The carrier holds one wheel's axle and hangs between two suspension arms. Take the line through the arm pins as x = 0, with x running out along the wheel axis.

- **Arms:** M10 pins, level and square to the wheel axis, lie 90 mm above and below it. Each arm ends in an eye 32 mm across and 30 mm wide, on a sleeve 32.2 mm long that must be clamped. Behind the eye, a nut 28 mm across its corners reaches to 25 mm from the pin, and a collar 25 mm across to 28 mm. From the pin inboard, the arm swings between 42° upwards and 19° downwards.
- **Axle:** two 25 × 52 × 15 bearings start at x = -4 and x = 33. Seals are 30 × 47 × 7 inboard and 35 × 52 × 7 outboard.
- **Room:** stop at x = 60, where the hub widens. Beyond x = 25, stay within 80 mm of the axis to clear the wheel. Inboard, the drive shaft's joint, up to 45 mm across, turns up to x = -18.
- **Load:** 900 N up and 540 N sideways at the tyre's contact, 200 mm below the axis at x = 81.

It works in sand and salt water. Four a year.

Worst is the sideways pull outwards. The lower pin then takes (540 × 290 + 900 × 81) / 180 = 1.28 kN sideways.

Four a year suit milling from solid 6061-T6. Both bearings share one 52 mm bore, cut with the seal seats in a single set-up so they stay in line. A shoulder stops the inner bearing, and a circlip groove at x = 48 holds the outer one. The boss is 66 mm across, which leaves 5.5 mm of wall at the groove, and it ends at x = 58.

The column is 28 × 48 mm, with a fork at each end. The forks are 32.5 mm wide, 0.3 mm over the sleeve, so the bolt closes them on it. A 1.5 mm lead-in on the inboard side guides the sleeve. At the fork's root, the load gives 1,280 × 29 / 2,025 mm³ = 18 MPa. Closing the fork bends each cheek by 0.15 mm, which adds 1.5 × 69,000 × 7.75 × 0.15 / 29² = 143 MPa. Together that is 161 MPa, under the 240 MPa at which 6061-T6 yields, so the 7.75 mm cheeks hold.

Anodising protects it from salt, but not where the stainless sleeves and bolts wear through the film: there the steel makes the aluminium corrode. They go in with waterproof grease.

CAD program (CadQuery, mm):

```python
"""Carrier."""

import cadquery as cq

PIVOT_RISE = 180
PIVOT_HOLE = 10.2
SLEEVE_L = 32.2
CARRIER_FORK = SLEEVE_L + 0.3
FORK_LEAD = 1.5
CARRIER_T, CARRIER_W, BOSS_D, BOSS_END, FORK_DEPTH, CARRIER_FILLET = 28, 48, 66, 58, 29, 8.5
WHEEL_BEARING = (25, 52, 15)
INNER_BEARING_AT, BEARING_GAP = -4, 22
OUTER_BEARING_AT = INNER_BEARING_AT + WHEEL_BEARING[2] + BEARING_GAP
HUB_AT = OUTER_BEARING_AT + WHEEL_BEARING[2]
INNER_SEAL = (30, 47, 7)
CIRCLIPS = {42: (44.5, 1.85, 1.75), 52: (55, 2.15, 2), 68: (71, 2.65, 2.5)}  # DIN 472, by bore: the groove's diameter and width, the ring's thickness
CLIP_GROOVE = CIRCLIPS[WHEEL_BEARING[1]]
PIVOTS = [(0, -PIVOT_RISE / 2), (0, PIVOT_RISE / 2)]


def at_x(x):
    return cq.Workplane("YZ", origin=(x, 0, 0))


def pads(w, h, points, r):
    return cq.Sketch().push(points).rect(w, h).reset().vertices().fillet(r)


def carrier_column():
    column = (
        at_x(-CARRIER_T / 2)
        .rect(CARRIER_W, PIVOT_RISE + CARRIER_T)
        .extrude(CARRIER_T)
        .union(at_x(-CARRIER_T / 2).circle(BOSS_D / 2).extrude(CARRIER_T))
    )
    # the corners where the boss meets the column's sides
    column = (
        column.edges("|X")
        .filter(lambda e: abs(e.Center().z) < BOSS_D / 2 and abs(e.Center().y) < CARRIER_W / 2 + 0.1)
        .fillet(CARRIER_FILLET)
    )
    forks = at_x(-CARRIER_T / 2).placeSketch(pads(CARRIER_FORK, 2 * FORK_DEPTH, PIVOTS, CARRIER_FILLET)).extrude(CARRIER_T)
    return column.cut(forks)


back, seat, groove = -CARRIER_T / 2, WHEEL_BEARING[1] / 2, CLIP_GROOVE[0] / 2

rounded_ends = cq.Workplane("XZ").slot2D(PIVOT_RISE + CARRIER_T, CARRIER_T, 90).extrude(BOSS_D, both=True)
lead_in = (
    at_x(back)
    .placeSketch(pads(CARRIER_FORK + 2 * FORK_LEAD, 2 * (FORK_DEPTH + FORK_LEAD), PIVOTS, CARRIER_FILLET + FORK_LEAD))
    .extrude(2 * FORK_LEAD, taper=45)
)
boss = at_x(back).circle(BOSS_D / 2).extrude(BOSS_END - back)

# seats of the 6205 bearings and their seals
seats = (
    cq.Workplane("XY")
    .polyline([
        (back, 0),
        (back, INNER_SEAL[1] / 2 + 0.5),
        (back + 0.5, INNER_SEAL[1] / 2),
        (INNER_BEARING_AT, INNER_SEAL[1] / 2),
        (INNER_BEARING_AT, seat),
        (HUB_AT, seat),
        (HUB_AT, groove),
        (HUB_AT + CLIP_GROOVE[1], groove),
        (HUB_AT + CLIP_GROOVE[1], seat),
        (BOSS_END - 0.5, seat),
        (BOSS_END, seat + 0.5),
        (BOSS_END, 0),
    ])
    .close()
    .revolve(360, (0, 0, 0), (1, 0, 0))
)
pivot_holes = cq.Workplane("XZ").pushPoints(PIVOTS).circle(PIVOT_HOLE / 2).extrude(CARRIER_W, both=True)

result = (
    carrier_column()
    .intersect(rounded_ends)
    .cut(lead_in)
    .union(boss)
    .cut(seats)
    .cut(pivot_holes)
)
```
